- Pivot between a crank and the push rod that moves a robot's forearm.
- Datum: the crank's face, z toward the rod.
- Crank: seat 12 mm in diameter and 4 mm deep, with an M6 thread below it.
- Rod bearing: 12 × 28 × 12 mm, standing on the crank's face from z 0 to z 12. Its inner ring is about 17 mm across and must be clamped; the outer ring turns with the rod.
- Load: 1,900 N across the pin at the peak, in both directions.
- Must come apart for service.
- Needed: 600 a year.

The inner ring must be gripped between the crank and a head, and the side load must not rest on a screw's thread. So the pin is a headed sleeve with an M6 screw through it, turned from C45 bar.

The body is 11.99 mm across and slides into bearing and seat. It is 15.5 mm long, 0.5 mm short of the seat's floor, so the head pulls on the ring and not on the floor. The head is 16 mm across and 2 mm thick, and touches only the inner ring.

With the load 6 mm from the crank's face the bending is 11.4 N m. The sleeve, bored 6.6 mm, has a section modulus of 154 mm³, so it sees 74 MPa even without the screw's help. C45 bears several times that.

CAD program (build123d, mm):

```python
"""Crank pin. Here z = 0 is the head's underside, 12 mm out from the crank's face, and z runs toward the crank."""

import math
from build123d import *

CLEARANCE = {2: 2.4, 2.5: 2.9, 3: 3.4, 4: 4.5, 5: 5.5, 6: 6.6, 8: 9, 10: 11}
BEARINGS = {  # bore, outside, width
    "684": (4, 9, 4), "686": (6, 13, 5), "696": (6, 15, 5), "6805": (25, 37, 7), "6806": (30, 42, 7), "6809": (45, 58, 7),
    "6812": (60, 78, 10), "6900": (10, 22, 6), "6901": (12, 24, 6), "3001": (12, 28, 12), "71914": (70, 100, 16),
}
TIGHT_INSIDE = {"6812": 0.02, "6809": 0.015, "6805": 0.012, "6900": 0.006, "696": 0.004}
JOURNAL_PLAY = 0.01


def journal_d(bearing):
    return BEARINGS[bearing][0] + TIGHT_INSIDE.get(bearing, -JOURNAL_PLAY)


ROD_THICK = 12
CRANK_PIN_SEAT, CRANK_PIN_HEAD = 4, (16, 2)


def outline(points):
    """Corners (r, z) of a turned section; a third number chamfers its corner."""
    corners = []
    for k, point in enumerate(points):
        for r, z, *_ in (points[k - 1], points[(k + 1) % len(points)]) if len(point) > 2 else ():
            step = point[2] / math.hypot(r - point[0], z - point[1])
            corners.append((point[0] + (r - point[0]) * step, point[1] + (z - point[1]) * step))
        if len(point) == 2:
            corners.append(point)
    return corners


class Turned(BasePartObject):
    """A section revolved about z."""

    def __init__(self, points, mode=Mode.ADD):
        section = Face(Wire.make_polygon([(r, 0, z) for r, z in outline(points)]))
        super().__init__(Solid.revolve(section, 360, Axis.Z), mode=mode)


def crank_pin_section():
    """A headed sleeve, piloted in the crank; its screw clamps the rod bearing's inner ring."""
    journal, bore, (head, height), length = journal_d("3001") / 2, CLEARANCE[6] / 2, CRANK_PIN_HEAD, ROD_THICK + CRANK_PIN_SEAT - 0.5
    return [(bore, -height), (head / 2, -height, 0.5), (head / 2, 0), (journal, 0), (journal, length, 0.3), (bore, length)]


with BuildPart() as part:
    Turned(crank_pin_section())

result = part.part
```
